Four M5 screws hold a drone's tail leg from below, through the 13 mm floor of a printed nylon trough, and this part gives them their threads inside. From the leg's centre, the screws stand ±12 mm across, 17 mm ahead and 11 mm behind, their tips ending 6 mm above the floor; the trough is 39 mm wide inside and free from 34 mm ahead to 19 mm behind. A hard landing pulls 2.3 kN on each front screw and about 0.8 kN on each rear one, and 60 are needed a year.

A thread cut in the nylon floor would see 2,300 / (π x 5 x 13 x 0.75) = 15 MPa and creep under a tight screw, and loose nuts would be hard to hold inside the trough. One plate with four tapped holes solves both, and it is bonded to the floor.

I cut it from 6 mm 6061-T6, so the screws end flush with its top. Taking three quarters of the thread's cylinder as working, π x 5 x 6 x 0.75 = 71 mm² carries 2.3 kN at 33 MPa in shear, which is low for this alloy.

The plate nearly fills the trough, at 38 x 42 mm with 6 mm corners. That spreads the 6.2 kN total over almost 1,500 mm², about 4 MPa on the nylon on average. It also leaves at least 7 mm from each hole's centre to the edge. The outline is cut on the laser; the threads are drilled and tapped in a jig for a clean bore. Tumbling and anodising finish it.

The model, in OpenSCAD:

```openscad
// Keel plate. Bonded in the trough, it takes the tail leg's screws.

$fn = 96;

NUT_PLATE_T = 6;
KEEL_SCREWS = [for (x = [-12, 12], y = [-17, 11]) [x, y]];

eps = 0.01;

// A rectangle between the given limits.
module window(u, v, radius = 0) {
    translate([min(u), min(v)])
        offset(r = radius)
            offset(delta = -radius)
                square([abs(u[1] - u[0]), abs(v[1] - v[0])]);
}

// Round holes.
module hole(d, places) {
    for (p = places)
        translate(p)
            circle(d = d);
}

xs = [for (p = KEEL_SCREWS) p[0]];
ys = [for (p = KEEL_SCREWS) p[1]];

linear_extrude(NUT_PLATE_T)
    difference() {
        window([min(xs) - 7, max(xs) + 7], [min(ys) - 7, max(ys) + 7], 6);
        hole(5, KEEL_SCREWS);
    }
```
